The paper filter of a small vacuum cleaner plugs into the mouth of a clean-air chamber. Something must close the gap round it and keep it there, yet let the owner pull it out with two fingers.

- Filter frame: 22 x 100, corner radius 2, 16 high; the part is bonded round it.
- Chamber mouth: 26.4 x 104.4, corner radius 4.2, narrowing 0.6 degrees downward, with a 1 mm high lead-in at the top. The frame's top is level with the mouth.
- Ribs in the chamber carry the filter from below.
- Pressure across the filter: up to 1 kPa, pressing it in.
- Dusty air; 100,000 a year.

The gap between frame and mouth is 2.2 mm. A soft foam collar 3 mm wide fills it, squeezed by a good quarter: (3 - 2.16) / 3 = 28%. That takes up moulding tolerances and seals against 1 kPa.

The suction pushes the filter onto its ribs with 0.001 N/mm² x 2,200 mm² = 2.2 N, so the collar needn't carry it. It only has to grip when the cleaner is tipped over. The estimate is about 4 N, an easy pull, still to be tested.

The collar is a flat ring, 28 x 106 mm outside and 22 x 100 inside, die cut from 6 mm foam sheet. The sheet's thickness becomes the sealing height, and fits below the lead-in. Corner radii of 2 inside and 5 outside keep the width even round the bends.

CAD program (CadQuery, mm):

```python
"""Filter seal. A foam collar round the filter's frame. Squeezed by a good quarter, it seals and grips with about 4 N."""

import cadquery as cq

SEAL_T = 3
FILTER = (40, 62, -50, 50)
FILTER_R = 2
FILTER_SEAL_W = 6


def grown(area, by):
    """An area (x0, x1, y0, y1) with a margin all round."""
    return area[0] - by, area[1] + by, area[2] - by, area[3] + by


def block(area, r, thickness):
    x0, x1, y0, y1 = area
    return (
        cq.Workplane("XY")
        .center((x0 + x1) / 2, (y0 + y1) / 2)
        .rect(x1 - x0, y1 - y0)
        .extrude(thickness)
        .edges("|Z")
        .fillet(r)
    )


area = grown(FILTER, SEAL_T)
thickness = FILTER_SEAL_W
r = FILTER_R + SEAL_T
hole = FILTER
hole_r = FILTER_R

result = block(area, r, thickness).cut(block(hole, hole_r, thickness))
```
